- Flexible curtain at the front and rear edges of a mower's deck. It stops grit and cuttings that get under the steel walls round the blades, and gives way to grass and humps.
- Mounting: a steel lip, 602 mm wide and 36 mm long. The front lip slopes at 45 degrees, the rear one is upright; one part must suit both.
- The lip has twelve holes for M6 screws, 47 mm apart, in a row 20 mm from the lip's upper end. At the rear that row is 26 mm below the deck's top.
- A steel strip, 28 mm wide and centred on the row, clamps the part.
- At the lowest cut the deck's top is 100 mm above the ground; keep 10 mm clear.
- Sun, frost, petrol drips. 600 a year.

The curtain must bend thousands of times and spring back, so it is rubber sheet, 4 mm thick. The rubber is chloroprene: it stands sun and frost, and petrol drips that dry off, where natural rubber and SBR crack outdoors and swell in petrol. At 592 mm it is 5 mm narrower than the lip at each end.

Its upper edge lies 14 mm above the screw row, level with the edge of the clamp strip. From there it is 72 mm long, so 44 mm hang free below the strip. At the rear its lower edge comes 84 mm below the deck's top, which leaves 16 mm over the ground at the lowest cut.

Twelve 6.6 mm holes at 47 mm pitch match the lip. The strip presses the rubber between them, so the screws don't have to hold it by the hole edges alone. The corners have 4 mm radii.

The part is a flat outline with round holes, and a steel-rule die cuts all of it in one stroke. The same piece serves front and rear.

The part in CadQuery (millimetres):

```python
"""Flap. y = 0 is the lip's upper end and y runs down the lip; z = 0 is the face that lies on it."""

import cadquery as cq

CLEARANCE = {4: 4.5, 5: 5.5, 6: 6.6, 8: 9, 10: 11, 12: 13}  # screw holes
FLAP_W = 592
FLAP_L = 72
FLAP_T = 4
STRIP_W = 28
FLAP_SCREWS = 12
FLAP_PITCH = 47
FLAP_ROW = 20

FLAP_HOLES = [((k - (FLAP_SCREWS - 1) / 2) * FLAP_PITCH, FLAP_ROW) for k in range(FLAP_SCREWS)]

top = FLAP_ROW - STRIP_W / 2
result = (
    cq.Workplane("XY")
    .box(FLAP_W, FLAP_L, FLAP_T, centered=(True, False, False))
    .translate((0, top, 0))
    .edges("|Z")
    .fillet(4)
    .faces(">Z")
    .workplane(origin=(0, 0, FLAP_T))
    .pushPoints(FLAP_HOLES)
    .hole(CLEARANCE[6])
)
```
